Inside a motor's electronics housing, 24 V control parts sit above plugs and 1.8 mm thick leads that carry 325 V. Design the shelf that keeps the two apart, so that a lead from below can't come up against the control socket.

Datum: the front face of the upright circuit board, and the socket's centre line. The socket's flat underside is 27 mm wide and reaches 10.9 mm out from the board. It is the only thing to hold on to. Two guide holes of 2.5 mm open in it, 10.5 mm to each side of the centre line and 7.9 mm out from the board; the posts that enter them from above end 0.6 mm short of the underside. The shelf must cover at least 38 mm across and 30 mm out from the board; 50 and 37 mm are free.

Air in there may reach 105 °C and must still be able to rise past the socket. Nothing loads the shelf but its own weight and a touching lead. The material must not feed a fire. One per motor, 3,000 a year.

A flat sheet does this job, so I cut it on a steel-rule die and glue it under the socket; no bracket or screw has to share the space with the 325 V. The glue goes on the middle 16 mm of the socket's width only, because in the guide holes it would stop the posts.

The material is flame-retardant polycarbonate, 1 mm thick. It withstands well over 10 kV, stays stiff at 105 °C, and carries itself over the 24 mm or so that stick out beyond the socket. Film would sag there.

The sheet is 42 × 34 mm with 1.5 mm corners, which covers the area asked for and stays inside the free space when it is set half a millimetre off the board. Warm air rises round the edges, where the free space leaves 4 mm on each side and 2.5 mm in front: some 400 mm², all of it outside the area that must be covered.

The sheet itself has no opening. A slot of 22 × 3 mm across the middle would add only 64 mm² for the air, and it would let a lead through: at 3 mm it is wider than the 1.8 mm leads, and a loose end or a bend could come up about 5 mm from the socket.

The model, in build123d:

```python
"""Barrier. y = 0 is the sheet's rear edge, 0.5 mm off the board's front face, and y runs out from the board; x = 0 is the socket's centre line."""

from build123d import *

BARRIER_W, BARRIER_L, BARRIER_T = 42, 34, 1  # the shelf between the 24 V control socket and the 325 V leads; unbroken, as a slot for air would let a lead through


def barrier_outline():
    with BuildSketch() as barrier:
        RectangleRounded(BARRIER_W, BARRIER_L, 1.5, align=(Align.CENTER, Align.MIN))
    return barrier.sketch


outline = barrier_outline()
thickness = BARRIER_T

with BuildPart() as piece:
    extrude(outline, amount=thickness, dir=(0, 0, 1))

result = piece.part
```
